An aeroplane's wings plug themselves in: as each panel slides on, its connector enters a socket in the fuselage side. The foam behind the sockets is too soft to take that push, so something must brace one socket against the other.

- The two sockets face outward, in line. The inner faces of their flanges are 116 mm apart, square to the line between them.
- Flange: 32 x 12 mm, the long side horizontal. The passage through each fuselage side is 32.2 x 12.2 mm.
- Leads leave the back of each socket over the middle 17 mm of the flange's width and turn down inside the fuselage.
- Push: about 60 N for eight poles, from one side at a time.
- It is laid in before the fuselage is closed. 3,000 a year.

What is needed is a strut that pushes on both flanges but leaves their middles free for the leads. A flat H does that, laser-cut from 3 mm birch plywood.

It is 116 mm long, flange to flange, and 32 mm wide, as wide as the flanges, so it fits the same passage. A fork 17.6 mm wide is cut in from each end, which leaves two arms of 7.2 mm that bear on the outer parts of each flange. The leads run inside the forks and turn down there.

A web 6 mm wide joins the arms at the centre. Even without its help, each arm would buckle only at about π² x 7,000 x 16.2 / 116² = 83 N. The pair carries more than twice the 60 N push. That holds only with the plywood's face grain along the arms. Across it the stiffness in bending is only about 1,000 N/mm², and the pair would buckle at some 24 N, so every piece must be cut with its face grain along the 116 mm.

The outer corners are chamfered 1 mm so that the piece slips into the passage, and the forks have 2 mm corners so that no crack starts there.

The model, in OpenSCAD:

```openscad
// Socket bridge. It lies between the two wing sockets and takes the push of mating; their leads run in its forks.

$fn = 96;

PLY = 3;
ROOT_X = 70;
ROOT_PLUG = [19.6, 8];
ROOT_FLANGE = [32, 12, 2];
ROOT_SOCKET_L = 10;

half = ROOT_X - ROOT_SOCKET_L - ROOT_FLANGE[2];

module chamfered_rectangle(x, y, c) {
    hull() {
        square([x - 2 * c, y], center = true);
        square([x, y - 2 * c], center = true);
    }
}

module rounded_rectangle(x, y, r) {
    offset(r = r)
        square([x - 2 * r, y - 2 * r], center = true);
}

linear_extrude(height = PLY, center = true)
    difference() {
        chamfered_rectangle(2 * half, ROOT_FLANGE[0], 1);
        for (x = [-half, half])
            translate([x, 0])
                rounded_rectangle(2 * half - 6, ROOT_PLUG[0] - 2, 2);
    }
```
